Two servos steer an underwater thruster by pushing its control rod sideways. Each needs an arm between its output and a plastic bead on the rod; the two arms cross. Ideally one design serves both, four a year.

- Servo: 25-tooth spline, 5.9 mm across and 3.8 mm long, with an M3 thread in its end; 5 N m at stall. Its axis is parallel to the rod at rest, 48.5 mm away.
- Bead: a slice of a 15.9 mm ball, 10.4 mm long on the 10 mm rod. Measured from the spline's shoulder, its middle lies at 4 mm for one servo and 15 mm for the other.
- The bead moves up to 25.4 mm from its rest position in any direction, while the rod tilts up to 17°.
- Play at the bead: about 0.1 mm.
- Behind the servo's axis there is 8.9 mm of room. Fresh and salt water.
- The servos stand 86° apart round the rod, so their axes are 66.2 mm from each other. Each arm must swing clear of the other's hub.

The bead travels between 23 and 74 mm from the servo's axis, so the arm is an open fork. Its flanks are parts of a 16 mm bore, reamed along the arm in the solid bar before the arm is milled out round it. The ball can roll and tilt there with 0.1 mm of play. The 14.2 mm gap trims the bore's thin edges.

The fork is 8 mm thick, which leaves 3 mm between the crossing arms. It sits at one end of a 19 mm hub, broached right through. Turned over, the same arm serves the other bead.

With the bead far out, a prong carries 5,000 / 73.9 = 68 N at 56 mm from its root. There it is 5 mm thick: 3,780 / 33 mm³ = 115 MPa. Acetal would yield at that; 6061-T6 has more than twice the strength needed. The prongs taper towards the tip, where the bending fades. The taper also takes them past the other arm's 11 mm hub, with about 1 mm to spare at full swing; straight prongs would strike it. The round root has a 7.5 mm radius and fits the room behind.

The part in CadQuery (millimetres):

```python
"""Slotted arm."""

from math import asin, cos, degrees, radians, sin, tan
import cadquery as cq

BEAD_Z = {"port": -72, "starboard": -83}
ARM_T, ARM_W, ARM_L, ARM_ROOT_D, HUB_D, SLOT_ROOT = 8, 26, 78.5, 15, 11, 20
FORK_GAP, FORK_BORE, FORK_BORE_ROOT = 14.2, 16, 18  # the prongs' flanks are a reamed bore, which the bead fits and rolls in
PRONG_TAPER, PRONG_W = 36, 19.6
HUB_L = BEAD_Z["port"] - BEAD_Z["starboard"] + ARM_T
SPLINE_D = 5.9
SPLINE_ROOT = 5.3
SPLINE_TEETH = 25
SPLINE_PLAY = 0.02


def polar(r, angle):
    return r * cos(radians(angle)), r * sin(radians(angle))


def spline_points(play=0):
    return [polar((SPLINE_ROOT if k % 2 else SPLINE_D) / 2 + play, k * 180 / SPLINE_TEETH) for k in range(2 * SPLINE_TEETH)]


def fork_bore(start):
    """Along the arm, from this far out."""
    r, depth = FORK_BORE / 2, start - FORK_BORE_ROOT
    return (
        cq.Workplane("XZ", origin=(-start, 0, ARM_T / 2))
        .polyline([(0, 0), (0, r), (depth, r), (depth + 0.6 * r, 0)])
        .close()
        .revolve(360, (0, 0), (1, 0))
    )


def arm_outline():
    lean = degrees(asin((ARM_W - ARM_ROOT_D) / 2 / SLOT_ROOT))
    x, y = polar(ARM_ROOT_D / 2, 90 - lean)
    knee = x - (ARM_W / 2 - y) / tan(radians(lean))
    side = [(x, y), (knee, ARM_W / 2), (PRONG_TAPER - ARM_L, ARM_W / 2), (-ARM_L, PRONG_W / 2)]
    return (
        cq.Workplane("XY")
        .polyline([*side, *[(px, -py) for px, py in side[::-1]]])
        .threePointArc((ARM_ROOT_D / 2, 0), (x, y))
        .close()
    )


hub = cq.Workplane("XY").circle(HUB_D / 2).extrude(HUB_L)
slot = (
    cq.Workplane("XY")
    .center(-SLOT_ROOT - ARM_L / 2, 0)
    .slot2D(ARM_L + FORK_GAP, FORK_GAP)
    .extrude(ARM_T)
)
spline = cq.Workplane("XY").polyline(spline_points(SPLINE_PLAY)).close().extrude(HUB_L)

arm = (
    arm_outline()
    .extrude(ARM_T)
    .union(hub)
    .cut(fork_bore(ARM_L))
    .cut(slot)
    .cut(spline)
)

result = arm
```
